- Holds a position sensor against the front of a small gripper's aluminium cylinder, flat but for a band 3.5 wide and 0.4 deep across it at y −4.9.
- Datum: upper fixing screw on that face; x right, y up, z outwards.
- Threads in the face: M2 at (0, 0), (0, −8) and (−6.6, 0). The bracket must fit upright on the first pair, or turned by 90° on the first and third.
- Screws: M2 × 5, low heads 3.8 × 1.3; the threads take 2.6.
- Sensor: 4 mm slot type, 2.9 across its flats, lying along y at x 4.7 when upright. It slides in from above and must be adjustable, then held firmly. Its set screw and lamp must stay in reach and in sight.
- Neighbouring grippers leave 7 mm in front of the face.
- Clean, dry hall; 10,000 a year.

The sensor reads a magnet, so the holder should not be steel, and 10,000 a year suits a simple mould. Glass-filled polyamide is stiff enough to clamp with.

The sensor lies in a channel 4.2 wide and 2.8 deep, open towards the cylinder. At 2.9 it stands 0.1 proud. With the screws slack it slides; tightened, they press it against the face, so no extra clamp is needed upright. Turned, it lies in the band, 0.4 deeper: the room is then 2.8 + 0.4 = 3.2, which leaves it 0.3 loose, and the fixing screws cannot clamp it. There its own set screw must be tightened against the band's floor, to press it up against the channel's roof, and its hold there is to be tested. A stop 1.4 long closes the foot. A slot in the front reaches the set screw, and a notch at the top shows the lamp.

Only the block over the sensor is 4.6 thick, well within the 7 mm. The flange is 2.5, so an M2 × 5 screw enters 2.5 of thread. The block is scalloped round the heads.

Four holes in one line, the lower two running together, serve both positions: y 0 and −8 upright, −3.3 and −9.9 turned. The outside has 1° of draft.

The model, in FreeCAD:

```python
"""Sensor bracket."""

import math

import FreeCAD as App
import Part
from FreeCAD import Vector

EDGE = 0.2
SCREW_CLEAR = 2.2
UPRIGHT_PITCH, TURNED_PITCH = 8, 6.6  # screw spacing with the bracket upright and turned
BRACKET_LEFT, BRACKET_RIGHT, BRACKET_TOP, BRACKET_L = -2, 7.9, 2.8, 14.5
BRACKET_T, FLANGE_T, BLOCK_LEFT, BRACKET_R, BRACKET_EDGE, DRAFT = 4.6, 2.5, 1.2, 0.4, 0.3, 1
SPARE_Y, SCALLOP_D = -3.3, 4.5
SENSOR_X, SIGHT_W, SIGHT_L, SIGHT_Y, NOTCH_DEPTH = 4.7, 1.6, 5.3, -6.2, 2.2
SENSOR_W, SENSOR_H, SENSOR_R, SENSOR_STOP = 4.2, 2.8, 0.8, 1.4  # a 4 mm C-slot sensor, 2.9 across its flats, slides in with the screws slack; they clamp it when the bracket is upright, but not when it is turned

bottom = BRACKET_TOP - BRACKET_L
pairs = ((0, SPARE_Y), (-UPRIGHT_PITCH, SPARE_Y - TURNED_PITCH))


def outline(radius, z):
    """Flange outline at height z; its corners keep their centres as the radius changes."""
    left, right = BRACKET_LEFT + BRACKET_R, BRACKET_RIGHT - BRACKET_R
    low, high = bottom + BRACKET_R, BRACKET_TOP - BRACKET_R
    corners = ((right, high, 0), (left, high, 90), (left, low, 180), (right, low, 270))
    arcs = [Part.makeCircle(radius, Vector(x, y, z), Vector(0, 0, 1), a, a + 90) for x, y, a in corners]
    lines = [Part.makeLine(a.Vertexes[-1].Point, b.Vertexes[0].Point) for a, b in zip(arcs, arcs[1:] + arcs[:1])]
    return Part.Wire([edge for pair in zip(arcs, lines) for edge in pair])


def slot(x, upper, lower, width, z=0):
    """Upright slot between two end centres, BRACKET_T deep."""
    r = width / 2
    wire = Part.Wire([
        Part.LineSegment(Vector(x + r, lower, z), Vector(x + r, upper, z)).toShape(),
        Part.Arc(Vector(x + r, upper, z), Vector(x, upper + r, z), Vector(x - r, upper, z)).toShape(),
        Part.LineSegment(Vector(x - r, upper, z), Vector(x - r, lower, z)).toShape(),
        Part.Arc(Vector(x - r, lower, z), Vector(x, lower - r, z), Vector(x + r, lower, z)).toShape(),
    ])
    return Part.Face(wire).extrude(Vector(0, 0, BRACKET_T))


# Flange
top_radius = BRACKET_R - BRACKET_T * math.tan(math.radians(DRAFT))
bracket = Part.makeLoft([outline(BRACKET_R, 0), outline(top_radius, BRACKET_T)], True, True)

# The block over the sensor is scalloped round the screw heads
step = Part.makeBox(SCALLOP_D, 2 * BRACKET_L, BRACKET_T,
                    Vector(BLOCK_LEFT - SCALLOP_D, bottom - BRACKET_L / 2, FLANGE_T))
step = step.fuse([slot(0, upper, lower, SCALLOP_D, FLANGE_T) for upper, lower in pairs]).removeSplitter()
step = step.makeFillet(BRACKET_R, [
    e for e in step.Edges
    if e.BoundBox.ZLength > EDGE
    and abs(e.CenterOfMass.x - BLOCK_LEFT) < EDGE
    and -UPRIGHT_PITCH < e.CenterOfMass.y < BRACKET_TOP
])
bracket = bracket.cut(step)
uprights = sorted(
    [e for e in bracket.Edges if FLANGE_T + EDGE < e.CenterOfMass.z < BRACKET_T - EDGE],
    key=lambda e: e.CenterOfMass.y,
)
bracket = bracket.makeFillet(BRACKET_R, [uprights[0], uprights[-1]])
bracket = bracket.makeFillet(BRACKET_EDGE, [e for e in bracket.Edges if e.CenterOfMass.z > BRACKET_T - EDGE])

# Sensor channel, open at the top and towards the housing, with a stop at its foot
channel = Part.makeBox(SENSOR_W, BRACKET_L - SENSOR_STOP, 2 * SENSOR_H,
                       Vector(SENSOR_X - SENSOR_W / 2, bottom + SENSOR_STOP, -SENSOR_H))
channel = channel.makeFillet(SENSOR_R, [e for e in channel.Edges if e.BoundBox.YLength > EDGE
                                        and e.BoundBox.XLength < EDGE and e.BoundBox.ZLength < EDGE])
bracket = bracket.cut(channel)

# Window for the sensor's set screw, notch for its lamp, and two pairs of screw holes
sight = (SIGHT_L - SIGHT_W) / 2
notch = NOTCH_DEPTH - SIGHT_W / 2
bracket = bracket.cut(slot(SENSOR_X, SIGHT_Y + sight, SIGHT_Y - sight, SIGHT_W))
bracket = bracket.cut(slot(SENSOR_X, BRACKET_TOP + notch, BRACKET_TOP - notch, SIGHT_W))
for pair in pairs:
    for y in pair:
        bracket = bracket.cut(Part.makeCylinder(SCREW_CLEAR / 2, BRACKET_T, Vector(0, y, 0)))

result = bracket
Part.show(result)
```
